Datum: the grille's centre, on the panel's outer face; "up" is measured along its slope.

- Closes the front of an engine hood and lets the cooling air out. The cooler's core behind it is 540 × 360 mm.
- Frame posts: 30 mm square tubes centred 488 mm to each side. Each has an M6 rivet nut of 9 mm diameter, with a small flush head, at 130 mm up.
- Flanges of the hood's sides lie over the panel from 460 mm outward.
- The hood's opening runs from 165 mm below the datum to 170 mm above. Over it the hood's cowl lies on the panel. The panel is welded to cowl and posts.
- A removable grille, 286 high × 836 wide, is held by six M6 screws: 132 mm above and below the datum, at the middle and 405 mm to each side.
- Two strobe lamps, 30 mm wide, at 70 mm up and 439 mm to each side: M4 screws 42 mm above and below their centres, and a lead through a 9 mm grommet hole.
- Warm air, rain, spray. Build 40 a year.

Everything that the panel meets lies in one plane, so it is a flat laser-cut sheet with a single fold, along its lower edge. 2 mm DC01 takes self-clinching nuts, and is stiff enough where posts, flanges and cowl hold its edges.

Nothing holds the lower edge, so I fold a flange 20 mm inward there. Left flat, the strip under the opening is 45 × 2 mm and 792 mm long: with the grille off, a push of 50 N at its middle bends it over 4 mm, even with its ends held rigid, so that it pulls taut between them. Between the same rigid ends, the flange keeps the bend under 1 mm. It is 930 mm long, which leaves 8 mm to the post at each end, and a 2 mm relief beside each end lets it fold without tearing the sheet.

Folded, the panel measures 374 × 1,000 mm. That laps 27 mm over each post and reaches past the hood's opening at top and bottom.

The air opening is 258 × 792 mm, or 0.20 m², slightly more than the core's 0.19 m², so the panel itself doesn't throttle the flow. The four outer grille nuts sit beside the opening. The two middle ones would break into its edge, so a round tab of 20 mm diameter stands out there to hold each nut.

Over the rivet nuts I cut 11 mm holes, so that the panel lies flat on the posts.

The model, in FreeCAD:

```python
"""Front panel.

Drawn where it stands in the vehicle: x runs aft, y to the right and z up. The grille's centre lies at (-536.8, 0, 709.5),
and the panel's top leans 15.2 degrees aft.
"""

import math
import FreeCAD as App
import Part
from FreeCAD import Vector

CLEAR = {3: 3.4, 4: 4.5, 5: 5.5, 6: 6.6, 8: 9, 10: 11, 12: 13.5, 16: 17.5}
RIGHT = Vector(0, 1, 0)
UP = Vector(0, 0, 1)


def on(places, more):
    return [p * App.Placement(m, App.Rotation()) for p in places for m in more]


def grid(xs, ys, z=0.0):
    return [Vector(x, y, z) for x in xs for y in ys]


def pm(v):
    return (-v, v)


def block(xs, ys, zs):
    return Part.makeBox(xs[1] - xs[0], ys[1] - ys[0], zs[1] - zs[0], Vector(xs[0], ys[0], zs[0]))


def drill(places, d, depth):
    """Holes that run down from their places, with some clearance at both ends."""
    holes = []
    for place in places:
        hole = Part.makeCylinder(d / 2, depth + 1, Vector(0, 0, -depth - 0.5))
        hole.Placement = place
        holes.append(hole)
    return holes


def on_slope(a, b, z, y=0.0):
    """A place on the outer skin between two points (x, z), taken clockwise in the side view; its x runs from a to b."""
    share = (z - a[1]) / (b[1] - a[1])
    dx, dz = b[0] - a[0], b[1] - a[1]
    lean = App.Rotation(RIGHT, -math.degrees(math.atan2(dz, dx)))
    return App.Placement(Vector(a[0] + dx * share, y, z), lean)


CLINCH = {5: (6.4, 8.7, 2), 6: (8.7, 11, 4)}  # self-clinching nuts: hole, body and height
CLINCH_HOLE = CLINCH[6][0]
SKIN_Y = 505
SKIN_T = 2
TUBE = 30
FRAME_Y = SKIN_Y - SKIN_T - TUBE / 2
KNEE = (-582, 551)
CHIN = (-494, 874)


def front(z, y):
    """A place on the front panel, which lies one sheet behind the cowl and the side panels' flanges."""
    return on_slope(KNEE, CHIN, z, y) * App.Placement(Vector(0, 0, -SKIN_T), App.Rotation())


POST_SCREWS = [front(835, y) for y in pm(FRAME_Y)]
GRILLE_AT, GRILLE_SIZE = front(710, 0), (286, 836)
GRILLE_SCREW_X = GRILLE_SIZE[0] / 2 - 11
GRILLE_SCREWS = on([GRILLE_AT], grid(pm(GRILLE_SCREW_X), (-405, 0, 405)))
STROBES = [front(778, y) for y in pm(439)]
STROBE_HOLES = grid(pm(42), [0])
LEAD_HOLE = 9


def seat(places, pattern, d, lead, t=SKIN_T):
    """The holes under a unit: for its screws, and in the middle for its lead or hose."""
    return drill(on(places, pattern), CLEAR[d], t) + drill(places, lead, t)


RIVET_NUT = 9
# The lower edge's flange stiffens the strip under the opening, and passes between the posts
LOWER_EDGE, FLANGE_ROOT, FLANGE_DEEP, FLANGE_HALF = -174, -168, 20, 465

# The sheet lies flat around the grille's centre, with its outer face at z = 0
part = block((LOWER_EDGE, 200), pm(SKIN_Y - 5), (-SKIN_T, 0))
part = part.cut(block((LOWER_EDGE, FLANGE_ROOT), pm(FLANGE_HALF + 2), (-SKIN_T, 0)))  # leaves a relief at each end of the flange

corners = [(FLANGE_ROOT, 0), (LOWER_EDGE, 0), (LOWER_EDGE, -FLANGE_DEEP), (LOWER_EDGE + SKIN_T, -FLANGE_DEEP),
           (LOWER_EDGE + SKIN_T, -SKIN_T), (FLANGE_ROOT, -SKIN_T)]
profile = Part.makePolygon([Vector(x, -FLANGE_HALF, z) for x, z in corners + corners[:1]])
flange = Part.Face(profile).extrude(Vector(0, 2 * FLANGE_HALF, 0))
for x, z, r in ((LOWER_EDGE, 0, 2 * SKIN_T), (LOWER_EDGE + SKIN_T, -SKIN_T, SKIN_T)):
    bend = [e for e in flange.Edges if e.CenterOfMass.distanceToPoint(Vector(x, 0, z)) < 0.01]
    flange = flange.makeFillet(r, bend)
part = part.fuse(flange).removeSplitter()

# The opening leaves a round tab for the middle screw on each long side
opening = block(pm(GRILLE_SIZE[0] / 2 - 14), pm(GRILLE_SIZE[1] / 2 - 22), (-SKIN_T, 0))
opening = opening.makeFillet(10, [e for e in opening.Edges if abs(e.Length - SKIN_T) < 0.01])
tab = Part.makeCylinder(20 / 2, SKIN_T, Vector(GRILLE_SCREW_X, 0, -SKIN_T))
opening = opening.cut([tab, tab.rotated(Vector(0, 0, 0), UP, 180)])
part = part.cut(opening)

part.Placement = GRILLE_AT
holes = drill(GRILLE_SCREWS, CLINCH_HOLE, SKIN_T)
holes += drill(POST_SCREWS, RIVET_NUT + 2, SKIN_T)
holes += seat(STROBES, STROBE_HOLES, 4, LEAD_HOLE)

result = part.cut(holes)
Part.show(result)
```
